Please design the seal between a camper's outer skin and the flange of a power inlet. All sizes are from the inlet's axis. The flange is 134 mm across. The wall has a 100 mm hole with a notch at the top, 38 mm wide and reaching radius 62.5. Through it go a round body of 99 mm and, in the notch, a hinge housing 37.2 mm wide that reaches radius 62. Four 3.5 mm screws pass through at radius 59.5, at −35, 45, 135 and 215° from level, and pull the flange up.

The seal is pushed on from behind at our works and must stay on the body until the fitter mounts the inlet. Skins ripple by up to 0.5 mm. Expect rain, spray and sun. A trim ring hides anything within 140 mm. We need 40,000 a year.

A rippled skin and light screws call for something soft, so this is closed-cell foam, 3 mm thick. The screws squeeze it by about 1 mm, which still leaves 0.5 mm of squeeze over the worst ripple. It is a flat shape, so one stroke of a steel-rule die cuts the outline, opening and holes.

The opening is 97.2 mm across, 0.9 mm a side smaller than the body. The foam stretches over the body and grips it in transit, with no glue. At the top the opening steps out to radius 62, 38 mm wide, to pass the hinge housing. With an outside of 136 mm, 6 mm of foam is left above that notch, the narrowest part of the seal. The screw holes are 4 mm, a loose fit on 3.5 mm screws.

The model, in OpenSCAD:

```openscad
// Gasket.

$fn = 256;

WALL = 2;
HOLE_CIRCLE = 119;
HOLE_ANGLES = [-35, 45, 135, 215];
HINGE_KNEE_R = 60;
BODY_R = 49.5;  // passes the 100 wall hole, which takes a notch 38 wide and 12.5 high at the top for the hinge pocket
GASKET_R = 68;
GASKET_T = 3;
GASKET_HOLE = 4;
NOTCH_W = 38;
NOTCH_R = HINGE_KNEE_R + WALL;
GASKET_GRIP = 0.9;

module wall_holes() {
    for (a = HOLE_ANGLES)
        rotate(a)
            translate([HOLE_CIRCLE / 2, 0])
                circle(d = GASKET_HOLE);
}

module opening() {
    // a notch, so that the foam slides over the hinge pocket
    intersection() {
        circle(NOTCH_R);
        translate([-NOTCH_W / 2, 0])
            square([NOTCH_W, NOTCH_R]);
    }
    circle(BODY_R - GASKET_GRIP);
}

linear_extrude(GASKET_T)
    difference() {
        circle(GASKET_R);
        opening();
        wall_holes();
    }
```
